This is the rigid base of a chair's upholstered seat, 20,000 a year, with the column's axis and its own underside as datum. Underneath, two steel straps, 34 mm wide and 176 mm long, lie crosswise 125 mm ahead of and behind the axis with M6 screws 75 mm either side of the middle, and a bolt head 24.6 mm across and 5.4 mm high stands up 56 mm ahead; on top, steel arm anchors are held by M6 screws from below, 135 mm behind and 70 mm ahead, at 150 and 184 mm to each side. The foam seat's underside reaches 226 mm to each side, 226 mm back and 240 mm forward and must wrap the edge, its cover is stapled on from below, and the loads are 1,500 N at the front edge, 750 N down on one armrest, 257 mm out, or 667 N rearward on the backrest, 517 mm up, which only the armrests hold.

Staples, glue and screws all have to hold in one piece, which points to plywood. It is a flat 15 mm sheet, cut and drilled on a router.

At the front edge, 1,500 N acts 90 mm beyond the strap. That is 135 N m, and if only the 176 mm of the board's width that lies on the strap carries it, about 20 MPa. An armrest load makes 750 × 0.169 = 127 N m at the strap's end. Even if only 270 mm of the board's length carries it, that is 12.5 MPa.

The backrest loads the board hardest. 667 × 0.517 = 345 N m, or 172 N m on each anchor, whose screws, 205 mm apart, turn it into 840 N up at the front and 840 N down at the rear. Taken at the armrest, each makes 840 × 0.169 = 142 N m at its strap's end, and on half of those 270 mm that is 28 MPa. The sheet must therefore be birch plywood, which bears about 41 MPa in bending along the face grain and 34 MPa across it; common softwood plywood is too weak.

The plan is 436 mm wide and 450 mm long, which leaves 8 mm of foam round the edge at the middle of each side. Bowed ends and 40 mm corners follow the seat.

All twelve holes are 7.5 mm. Four take the barrels of T-nuts for the straps' screws, and eight pass the anchors' screws, with large washers covering the play. The outermost holes lie 34 mm from the edge. A recess 26 mm across and 5.6 mm deep encloses the bolt's head.

The model, in CadQuery:

```python
"""Board."""

import cadquery as cq

STRAP_X, STRAP_Y = (-125, 125), 75  # standard 150 x 250 hole pattern
BOLT_X = 56
BOARD_T = 15
BOARD_W = 436
BOARD_X = (-218, 232)
BOARD_BOWS = (30, -14)
BOARD_CORNER = 40
TEE_D = 7.5
RECESS_D = 26
RECESS_H = 5.6
ANCHOR_SCREW_X = (-135, 70)
ANCHOR_SCREW_Y = (150, 184)
PLATE_HOLES = [(x, y) for x in STRAP_X for y in (-STRAP_Y, STRAP_Y)]
ANCHOR_HOLES = [(x, side * y) for x in ANCHOR_SCREW_X for y in ANCHOR_SCREW_Y for side in (-1, 1)]

half = BOARD_W / 2
left, right = BOARD_X
left_corner, right_corner = (end + bow for end, bow in zip(BOARD_X, BOARD_BOWS))

board = (
    cq.Workplane("XY")
    .moveTo(left_corner, -half)
    .threePointArc((left, 0), (left_corner, half))
    .lineTo(right_corner, half)
    .threePointArc((right, 0), (right_corner, -half))
    .close()
    .extrude(BOARD_T)
    .edges("|Z")
    .fillet(BOARD_CORNER)
    .faces(">Z")
    .workplane(origin=(0, 0, BOARD_T))
    .pushPoints(PLATE_HOLES + ANCHOR_HOLES)
    .hole(TEE_D)
)

# shuts in the tension bolt's head
recess = cq.Workplane("XY").center(BOLT_X, 0).circle(RECESS_D / 2).extrude(RECESS_H)

result = board.cut(recess)
```
